Top cover for a robot's electronics cabinet, 100 a year. Water dripping from above must run off it (IP22).

Datum is the rear face of the lift column in front of the cabinet. The cabinet's welded sheet walls have inner faces 337 mm apart. The front wall's inner face is 10.5 mm behind the datum, the rear wall's 269.5 mm. Inner corners have a 43.5 mm radius. The side walls' upper edges run level for 99 mm from the front wall, then drop 277 mm to the rear wall, leaning 30° from upright. The walls can be trimmed to your crest.

The slope needs an opening of 308 x 258 mm for a service lid. A stiff ring will be welded behind its edge.

In front the cabinet is open over 168 mm toward the column. Your part must roof this gap without touching the column; a rubber flap will be glued underneath.

Water finds seams, so top and slope are one sheet with no joint across them. It is 1.5 mm DC01, laser-cut flat with its opening and rolled once, to a 50 mm radius at the crest. Then it is welded between the walls and coated with them. For 100 a year this needs no press tool.

After the roll the slope keeps about 291 mm of flat length. The lid's opening starts 14 mm above the lower edge and leaves 14.5 mm at each side, about 12 mm near the lower corners, and 19 mm below the crest. These strips are narrow, but the ring welded behind them makes them stiff.

At the front a tongue 168 mm wide runs on from the level part through the gap. It stops 1.5 mm short of the column, which leaves room for coating and for the cabinet's tolerance. The rubber flap closes that last gap.

The part in FreeCAD (millimetres):

```python
"""Hood. x runs rearward from 27 mm in front of the datum, the column's rear face; z runs up from the floor."""

import math
import FreeCAD as App
import Part
from FreeCAD import Vector


def sin(a): return math.sin(math.radians(a))


def cos(a): return math.cos(math.radians(a))


def tan(a): return math.tan(math.radians(a))


SKIN = 1.5
COLUMN_BACK = 27
CABINET_FRONT, CABINET_BACK, CABINET_Y, CABINET_R, CABINET_TOP, KNEE_Z, LEAN, HOOD_R = 36, 298, 170, 45, 1092, 815, 30, 50
THROAT_Y = 84
DOOR_R = 12
LID_Y, LID_LOW, LID_HIGH, LID_R = 154, 14, 272, 50


def outline(corners):
    """A closed face through corners (x, y) or (x, y, radius)."""
    at, runs = [Vector(c[0], c[1], 0) for c in corners], []
    for k, corner in enumerate(corners):
        here, radius = at[k], corner[2] if len(corner) > 2 else 0
        if not radius:
            runs.append([here])
            continue
        back, on = (at[k - 1] - here).normalize(), (at[(k + 1) % len(at)] - here).normalize()
        half = back.getAngle(on) / 2
        runs.append([here + back * (radius / math.tan(half)),
                     here + (back + on).normalize() * (radius / math.sin(half) - radius),
                     here + on * (radius / math.tan(half))])
    edges = []
    for run, following in zip(runs, runs[1:] + runs[:1]):
        if len(run) == 3:
            edges.append(Part.Arc(*run).toShape())
        if (following[0] - run[-1]).Length > 1e-6:
            edges.append(Part.makeLine(run[-1], following[0]))
    return Part.Face(Part.Wire(edges))


def slope_plane():
    """The hood's slope from its lower edge, with y running up it."""
    turn = App.Rotation(Vector(0, 1, 0), Vector(-sin(LEAN), 0, cos(LEAN)), Vector(cos(LEAN), 0, sin(LEAN)), "ZXY")
    return App.Placement(Vector(CABINET_BACK - SKIN, 0, KNEE_Z), turn)


front, back = CABINET_FRONT + SKIN, CABINET_BACK - SKIN
side, corner_r = CABINET_Y - SKIN, CABINET_R - SKIN
setback = HOOD_R * tan((90 - LEAN) / 2)  # from the sharp corner to each end of the bend
bend_x = back - (CABINET_TOP - KNEE_Z) * tan(LEAN) - setback
bend_z = CABINET_TOP - HOOD_R

# flat top
top = outline([(front, -side, corner_r), (bend_x, -side), (bend_x, side), (front, side, corner_r)])
top.translate(Vector(0, 0, CABINET_TOP - SKIN))
top = top.extrude(Vector(0, 0, SKIN))


# bend between the top and the slope
def bend_point(radius, angle):
    return Vector(bend_x + radius * cos(angle), -side, bend_z + radius * sin(angle))


middle = (90 + LEAN) / 2
inner_r = HOOD_R - SKIN
bend = Part.Face(Part.Wire([
    Part.Arc(bend_point(HOOD_R, LEAN), bend_point(HOOD_R, middle), bend_point(HOOD_R, 90)).toShape(),
    Part.makeLine(bend_point(HOOD_R, 90), bend_point(inner_r, 90)),
    Part.Arc(bend_point(inner_r, 90), bend_point(inner_r, middle), bend_point(inner_r, LEAN)).toShape(),
    Part.makeLine(bend_point(inner_r, LEAN), bend_point(HOOD_R, LEAN)),
])).extrude(Vector(0, 2 * side, 0))

# slope, whose lower corners are the cabinet's round corners cut at a slant
high = (CABINET_TOP - KNEE_Z) / cos(LEAN) - setback
flat_y, rise = side - corner_r, corner_r / sin(LEAN)
right = Part.Ellipse(Vector(flat_y, 0, 0), Vector(side, rise, 0), Vector(flat_y, rise, 0))
left = Part.Ellipse(Vector(-flat_y, 0, 0), Vector(-side, rise, 0), Vector(-flat_y, rise, 0))
slope = Part.Face(Part.Wire([
    Part.makeLine(Vector(-flat_y, 0, 0), Vector(flat_y, 0, 0)),
    right.toShape(0, math.pi / 2),
    Part.makeLine(Vector(side, rise, 0), Vector(side, high, 0)),
    Part.makeLine(Vector(side, high, 0), Vector(-side, high, 0)),
    Part.makeLine(Vector(-side, high, 0), Vector(-side, rise, 0)),
    left.toShape(0, math.pi / 2),
]))
slope.translate(Vector(0, 0, -SKIN))
slope = slope.extrude(Vector(0, 0, SKIN))

lid = outline([(-LID_Y, LID_LOW, LID_R), (LID_Y, LID_LOW, LID_R), (LID_Y, LID_HIGH, DOOR_R), (-LID_Y, LID_HIGH, DOOR_R)])
lid.translate(Vector(0, 0, -2 * SKIN))
slope = slope.cut(lid.extrude(Vector(0, 0, 3 * SKIN)))
slope = slope.transformed(slope_plane().toMatrix())

throat = Part.makeBox(CABINET_FRONT + SKIN - COLUMN_BACK, 2 * THROAT_Y, SKIN,
                      Vector(COLUMN_BACK + SKIN, -THROAT_Y, CABINET_TOP - SKIN))  # roofs the throat

result = top.multiFuse([bend, slope, throat]).removeSplitter()
Part.show(result)
```
